Pressed by a thumb, often in a wet glove, this knob frees a laboratory pump's carriage from its lead screw. It fastens to the front end of a round slide that has an M5 thread 8 mm deep and stands 2 mm out of the carriage's face, in a 12 mm bore whose mouth opens to 12.8 mm. The press must end after those 2 mm, on the carriage's face. It takes 24 N, or about 50 N when the pump is under full thrust. The bore's axis lies 11 mm above the pump's deck. One is fitted to each pump, 1,000 a year.

Two neighbours settle the head's diameter. It has to land on the carriage round a 12.8 mm mouth and clear a deck 11 mm below its axis. At 16 mm it bears on a ring 1.2 mm wide and stays 3 mm above the deck. Over its 14.4 mm front face 50 N is 0.3 MPa, which a thumb can bear.

The part is turned from 303 stainless bar in one piece with its stud, and passivated, since it is touched and wiped daily. The head is 5 mm thick, with a 0.8 mm bevel at the front where the thumb meets it.

The M5 stud is 7 mm long, so it doesn't bottom in the 8 mm thread. A relief of 3.7 mm diameter and 2 mm length behind the head lets the thread run out, and the head seats flat on the slide.

The part in build123d (millimetres):

```python
"""Release button."""

from build123d import *

EDGE = 0.4  # broken edges and lead-ins
BUTTON_D, BUTTON_L, BUTTON_EDGE, BUTTON_STUD, M5_RELIEF_D = 16, 5, 0.8, 7, 3.7
STUD_RELIEF_L = 2


def half_section(*points):
    """The (radius, z) outline of a turned piece."""
    with BuildSketch(Plane.XZ) as outline:
        Polygon(*points, align=None)
    return outline.sketch


r, stud, relief = BUTTON_D / 2, 5 / 2, M5_RELIEF_D / 2
with BuildPart() as button:
    revolve(half_section((0, -BUTTON_L), (r - BUTTON_EDGE, -BUTTON_L), (r, BUTTON_EDGE - BUTTON_L), (r, -EDGE), (r - EDGE, 0), (relief, 0),
                         (relief, STUD_RELIEF_L), (stud, STUD_RELIEF_L), (stud, BUTTON_STUD - EDGE), (stud - EDGE, BUTTON_STUD), (0, BUTTON_STUD)))

result = button.part
```
